- A round leg leaves an aluminium housing at its foot. This part closes the foot and steadies the leg there.
- Datum: the leg's axis, where it crosses this part.
- Leg: 44.45 mm tube, slid in from below. It stands 3° off square to the housing's foot.
- Two 15.9 mm sleeves cross the leg fore and aft. Their rear ends are flat and level with the tube's rearmost line, and they must pass too.
- Housing's outer faces at the foot: 28.6 mm outboard, 28.6 behind, 40 ahead. The outboard front corner has a 16.4 mm radius. The front wall ends 32.8 mm inboard, the rear wall 28.8.
- Load: the leg pushes with up to 2.2 kN when its wheel is blocked.
- Rain and mud.
- 40 a year; each robot has two.

A closed ring leads the leg's push into all three walls of the housing at once. It is a flat plate, 6.35 mm of 6061-T6, laser cut and welded on. A wheel blocked in forward travel pushes the leg rearward, where the notch for the sleeves leaves 44.45 - 18 = 26.45 mm of its width to bear. The pressure from the leg is 2,200 / (26.45 × 6.35) = 13.1 MPa, so the thickness is ample.

The outline follows the housing's outside with 2 mm to spare all round, as a ledge for the weld. That makes it 72.6 mm long, 65 mm wide in front and 61 mm behind, with an 18.4 mm radius at the bent corner.

The hole is 45.25 mm, which gives the leg 0.4 mm of play all round, enough for its 3° tilt through so thin a plate.

A plain round hole would stop the sleeves: their flat ends stand out past the tube's curve and would foul the hole by about 1 mm. So an 18 mm wide notch opens the hole's rear by another 0.4 mm, and still leaves 7.4 mm of plate behind it.

The part in CadQuery (millimetres):

```python
"""Rear brace. x points outboard and y to the rear; the leg's axis crosses the plate's middle at (0, 16.4, 0)."""

import math
import cadquery as cq

DECK_PITCH = 3  # nose up, so that rain runs off to the rear
THICK_PLATE = 6.35
REAR_LEG = (44.45, 4.76)  # diameter, wall: 90 MPa at the bracket's foot when both drives pull on one caster
BRACKET_T = 6.35
BRACKET_BEND = 10
REAR_BRACKET = (REAR_LEG[0] / 2, 310, 40, DECK_PITCH, 55, 51)
SLEEVE_HOLE = 16
LEG_PLAY = 0.4
BRACE_RIM = 2


def tan(degrees):
    return math.tan(math.radians(degrees))


half, height, ahead, rake, front_foot, rear_foot = REAR_BRACKET

t, rim, axis = BRACKET_T, BRACE_RIM, height * tan(rake)
outer, front, rear = half + t + rim, axis - ahead - rim, axis + half + t + rim
corners = [(outer, rear), (outer, front), (half - front_foot - rim, front), (half - rear_foot - rim, rear)]
middle = axis + THICK_PLATE / 2 * tan(rake)

plate = (
    cq.Workplane("XY")
    .polyline(corners)
    .close()
    .extrude(THICK_PLATE / 2, both=True)
    .edges("|Z and (<X or >Y)")
    .fillet(rim)
    .edges("|Z and >X and <Y")
    .fillet(BRACKET_BEND + t + rim)
)

leg_opening = (
    cq.Workplane("XY")
    .center(0, middle)
    .circle(half + LEG_PLAY)
    .extrude(THICK_PLATE, both=True)
)

# the ends of a round leg's sleeves pass here
way = SLEEVE_HOLE / 2 + 1
sleeve_way = (
    cq.Workplane("XY")
    .box(2 * way, half + 2 * LEG_PLAY, 2 * THICK_PLATE, centered=(True, False, True))
    .edges("|Z")
    .fillet(1)
    .translate((0, middle, 0))
)

result = plate.cut(leg_opening).cut(sleeve_way)
```
